A conveyor's drive chain runs in a closed case, and the drive roller's end reaches into it. This part closes the case's inner wall below and beyond the roller.

Datum: the roller's axis in its rest position; x points out of the conveyor's end, z up.

- Roller: 50 mm diameter. It can be set up to 4 mm outward to tension the chain, and must keep 4 mm of clearance at every setting.
- Fixing: two M4 threads in the case's inner wall, at x −7 and 33, z −55.
- The case's end wall has its outer face at x 48.
- The belt's edge runs 3 mm from the mounting face.
- The belt's surface is at z 27; no carton may catch on the part.
- It must come off for work on the chain.
- One per conveyor, 200 a year.

Only 3 mm lies between the mounting face and the belt's edge, so the part is a flat 2 mm sheet of DC01 and leaves 1 mm.

Its cut-out keeps 29 mm from a centre 4 mm outward of the roller's axis. With the roller fully out, the gap is about 4 mm all round. At rest it opens to 8 mm at the outer end, which is the price of a fixed part beside a moving roller.

What remains is a hook: a band 36 mm high under the roller, with both screw holes, and an upright 15 mm wide at its narrowest beyond it. The upright ends at z 23, 4 mm under the belt's surface. Two screws free the cheek. It is laser cut, tumbled against sharp edges and powder coated.

The part in OpenSCAD (millimetres):

```openscad
// Guard cheek.

$fn = 96;

CLEAR_4 = 4.5;
SHEET = 2;
BELT_X = [1520, 2965];
BELT_Z = 552;
BELT_T = 2;
ROLLER_INSET = 28;
CHAIN_TAKE_UP = 4;
ROLLER_R = 25;
NIP_GAP = 4;
CHAIN_CENTRES = 157;
MOTOR_X = 2860;
GUARD_X = [2790, 2985];
CHEEK_SCREW_X = [2930, 2970];
CHEEK_SCREW_Z = 470;
ROLLER_Z = BELT_Z - BELT_T - ROLLER_R;
ROLLER_X = [BELT_X[0] + ROLLER_INSET, BELT_X[1] - ROLLER_INSET];
MOTOR_Z = ROLLER_Z - sqrt(pow(CHAIN_CENTRES, 2) - pow(ROLLER_X[1] - MOTOR_X, 2));
eps = 0.01;

BED_TOP = BELT_Z - BELT_T;
CHEEK_SCREWS = [for (x = CHEEK_SCREW_X) [x - MOTOR_X, CHEEK_SCREW_Z - MOTOR_Z]];

module rounded(r) {
    offset(r = r) offset(delta = -r) children();
}

// It closes the chain case round the drive roller's end, and stays under the belt's level.
// The origin is the motor's axis at the mounting face, 77 inward of the roller's axis and 136.8 below it;
// x points out of the conveyor's end, y up and z toward the belt.
module guard_cheek() {
    x = ROLLER_X[1] - MOTOR_X;
    z = ROLLER_Z - MOTOR_Z;
    gap = 2 * (ROLLER_R + NIP_GAP);
    left = x - 17;
    right = GUARD_X[1] - MOTOR_X;
    low = CHEEK_SCREWS[0].y - 10;
    top = BED_TOP - SHEET - MOTOR_Z;
    outline = [[left, low], [right, low], [right, top], [x + ROLLER_R, top], [x + ROLLER_R, z], [left, z]];

    difference() {
        linear_extrude(SHEET)
            rounded(2) polygon(outline);

        for (p = CHEEK_SCREWS)
            translate([p.x, p.y, -eps])
                cylinder(d = CLEAR_4, h = SHEET + 2 * eps);

        translate([x + CHAIN_TAKE_UP - gap / 2, z, -eps])
            linear_extrude(SHEET + 2 * eps)
                rounded(gap / 2 - 1) square([2 * gap, gap], center = true);
    }
}

guard_cheek();
```
